Under the 3 mm floor of a printed PETG carriage, this part spreads the load from four hexagon spacers, 5.5 mm across flats, that stand on a linear guide block. Measured from the block's centre, with x along the rail, the M3 screws through the spacers lie at x ±8, y ±7.5 mm, and two 3 mm dowel pins pass down at x ±13.5, y 11.5 mm; the floor covers x -33 to 27 and y -30 to 38 mm, but a lever works beneath it, which tilts as it is opened and then reaches back to y -12.2 mm at this part's height. The carriage is pressed down with 25 N as far out as x 46 mm; three are needed a year, for a laboratory where saline may drip.

The load hangs far outside the spacers, so the thin plastic floor would bend and creep round them. A 1.5 mm sheet of 304 stainless is about twelve times as stiff in bending as 3 mm of PETG, and it stands drips of saline that are wiped off. It is laser-cut and tumbled to take off the edges.

The plate is 48 x 38 mm, from y -11 to y 27 mm, so its front edge stays 1.2 mm clear of the lever at its furthest tilt. If it carried the whole moment alone at the outer screw line, that would be 25 x 38 = 950 N mm on a section of 11.7 mm³, or 81 MPa, well within the steel.

All six holes are 3.4 mm. The dowel pins must bear on the guide block and not on this plate, so they pass with clearance like the screws.

CAD program (CadQuery, mm):

```python
"""Backing plate."""

import cadquery as cq

CLEAR_M3 = 3.4
BLOCK_W = 20
BLOCK_PITCH = (16, 15)
DATUM_D = 3
DATUM_PITCH = 27
BACKING_T, BACKING_L, BACKING_Y = 1.5, 48, (-11, 27)  # steel plate that carries the floor


def grid(pitch):
    return [(x * pitch[0] / 2, y * pitch[1] / 2) for x in (-1, 1) for y in (-1, 1)]


DATUM_HOLES = [(side * DATUM_PITCH / 2, (BLOCK_W + DATUM_D) / 2) for side in (-1, 1)]

plate = (
    cq.Workplane("XY")
    .center(0, sum(BACKING_Y) / 2)
    .rect(BACKING_L, BACKING_Y[1] - BACKING_Y[0])
    .extrude(BACKING_T)
    .edges("|Z")
    .fillet(2)
)
holes = (
    cq.Workplane("XY")
    .pushPoints(grid(BLOCK_PITCH) + DATUM_HOLES)
    .circle(CLEAR_M3 / 2)
    .extrude(BACKING_T)
)

result = plate.cut(holes)
```
